- Takes any pull on an earth core where it leaves the rigid end of a busbar trunking length, so that the crimp behind it isn't loaded.
- The core already has its terminal on when this part is fitted, from the open back of the housing. A steel channel floor then closes that back; heights are from this floor.
- Core with its sleeve: 8 mm across, soft. It crosses about 10 mm up, sloping at 25°.
- It leaves through a port 9.6 mm wide, from 6.6 to 22.3 mm up, in a plastic wall that can take the pull. Within 5 mm of the floor, the wall's face lies 0.4 mm further from the terminal, which ends 4.9 mm before the port.
- The housing's front is 23.7 mm up. Beside the core, a web and the channel's wall stand 9.4 mm apart.
- Halogen-free, 960 °C glow wire.
- 20,000 a year.

A closed ring can't pass the fitted terminal, so the grip is a fork that slides over the core from the side.

Its slot is 7 mm wide and squeezes the 8 mm sleeve by 0.5 mm a side. The slot widens to 7.8 mm at the tips, to start on the sleeve without cutting it.

The port is wider than the fork's 9.2 mm, so the legs find almost no wall beside it. The fork is therefore 23.4 mm long and spans the port lengthwise: its tips bear above the port and its heel below. A 0.5 mm pad on the heel makes up for the wall's step there.

The legs are only 1.1 mm wide. Where the sleeve presses on them, the web and the channel's wall stand close behind and keep them from spreading. The channel's floor stops the fork from backing out, so it needs no latch.

PA6 with 30% glass keeps the thin legs stiff. It must be a halogen-free flame-retardant V0 grade that is rated for the 960 °C glow wire, which the plain grade fails. The part is moulded flat.

CAD program (CadQuery, mm):

```python
"""Earth grip. A fork that is pushed over an earth core from behind. Its heel bears below the port and its tips above, and the channel shuts it in.

x runs from the terminal toward the port, whose wall begins at 118.3, y from the housing's front to its back, and z across the core from its middle.
The channel's floor is at y = 15.2, so a height h above it lies at y = 15.2 - h.
"""

import cadquery as cq

THICK = 20
DEPTH = 27.5
FRONT = -THICK / 2
DRAFT, GAP = 0.6, 0.2                   # on moulded walls; play between mouldings
LANE_R = 0.6
CHANNEL_T, CHANNEL_X = 0.8, (2.5, 118.5)
BACK_STRAP_T = 1.5
BACK_Y = FRONT + DEPTH - BACK_STRAP_T   # outside of the channel's floor
FLOOR_Y = BACK_Y - CHANNEL_T
EARTH_D = 6.8
SLEEVE_T = 0.6
FORK_X, FORK_W, FORK_BITE = (114.6, 118.1), 9.2, 0.5        # the earth grip squeezes sleeve and insulation, and passes their pull to the wall round the port
FORK_ROOT, FORK_LEAD = 11.5, (5, 0.4)   # y at which its legs begin; long and wide: their tips' lead-in
HOOD_WALL = 1.5
HOOD_R = 1.5


def mid(span):
    return (span[0] + span[1]) / 2


def size(span):
    return abs(span[1] - span[0])


def about(centre, width):
    return centre - width / 2, centre + width / 2


def drafted(x, y, z, radius):
    """A rounded block that starts at x[0] and narrows by its draft toward x[1]."""
    foot = cq.Sketch().rect(size(y), size(z)).vertices().fillet(radius)
    return (
        cq.Workplane("YZ", origin=(x[0], mid(y), mid(z)))
        .placeSketch(foot)
        .extrude(size(x), taper=DRAFT)
    )


(tip, back), jaw = (FRONT + HOOD_WALL + GAP, FLOOR_Y - GAP / 2), EARTH_D / 2 + SLEEVE_T - FORK_BITE

body = drafted(FORK_X, (tip, back), about(0, FORK_W), CHANNEL_T)
heel = drafted(
    (FORK_X[1], CHANNEL_X[1] + GAP / 2), (FORK_ROOT + GAP, back - GAP), about(0, FORK_W - 2 * GAP), LANE_R
)

half = [(FORK_ROOT, jaw), (tip + FORK_LEAD[0], jaw), (tip, jaw + FORK_LEAD[1])]
slot = (
    cq.Workplane("YZ", origin=(FORK_X[0], 0, 0))
    .polyline(half + [(u, -v) for u, v in reversed(half)])
    .close()
    .extrude(size(FORK_X))
    .edges("|X and >Y")
    .fillet(HOOD_R)
)

result = body.union(heel).cut(slot)
```
